- Joins the two frames of a spool stand and keeps them parallel while a spool of 1.25 kg is lifted on and off.
- Datum: the underside of the frames' foot bars, midway between the frames; x from frame to frame, z up.
- Frames: 9 thick, inner faces at x ±36. Each foot bar is 9 high and has a slot in its top, 6.94 wide and down to z 4.5, centred on y 0.
- A print head passes below, up to z −1.5. The spool's rim passes above, at z 11.8.
- The stand should go together and come apart without tools.
- Room air, 15 to 30 °C.
- Yearly need: 6,000.

With a head below and a spool above, the tie has to lie within the height of the foot bars. So the pieces cross at half height: the bar is 9 high, and two notches 9 wide and 4.5 deep in its underside drop over the frames.

The bar is 7 wide in slots of 6.94, a light press that hands can manage. It runs 4 past each frame, so the notches have closed ends and hold the frames' spacing.

A notch alone would let a frame twist about the upright axis. Gussets therefore widen the bar from 7 to 17 where it meets each inner face, and the frame bears on that width.

The loads are small and the place is cool, so PLA will do. It is printed upside down with the notches upward, which needs no support.

The model, in OpenSCAD:

```openscad
// Stand tie.

$fn = 96;

STAND_GAP = 72;
STAND_T = 9;
TIE_W = 7;
TIE_H = 9;
TIE_END = 4;
TIE_GUSSET = 5;
TIE_CHAMFER = 2;
TIE_L = STAND_GAP + 2 * (STAND_T + TIE_END);
eps = 0.01;

STAND_FRAMES = [for (side = [-1, 1]) side * (STAND_GAP + STAND_T) / 2];

module bar() {
    hull() {
        square([TIE_L - 2 * TIE_CHAMFER, TIE_W], center = true);
        square([TIE_L, TIE_W - 2 * TIE_CHAMFER], center = true);
    }
}

module gusset() {
    polygon([
        [STAND_GAP / 2 - TIE_GUSSET, -TIE_W / 2],
        [STAND_GAP / 2, -TIE_W / 2 - TIE_GUSSET],
        [STAND_GAP / 2, TIE_W / 2 + TIE_GUSSET],
        [STAND_GAP / 2 - TIE_GUSSET, TIE_W / 2]
    ]);
}

difference() {
    linear_extrude(TIE_H) {
        bar();
        // gussets against the frames
        gusset();
        mirror([1, 0]) gusset();
    }
    // cross laps
    for (x = STAND_FRAMES)
        translate([x - STAND_T / 2, -TIE_W / 2 - eps, -eps])
            cube([STAND_T, TIE_W + 2 * eps, TIE_H / 2 + eps]);
}
```
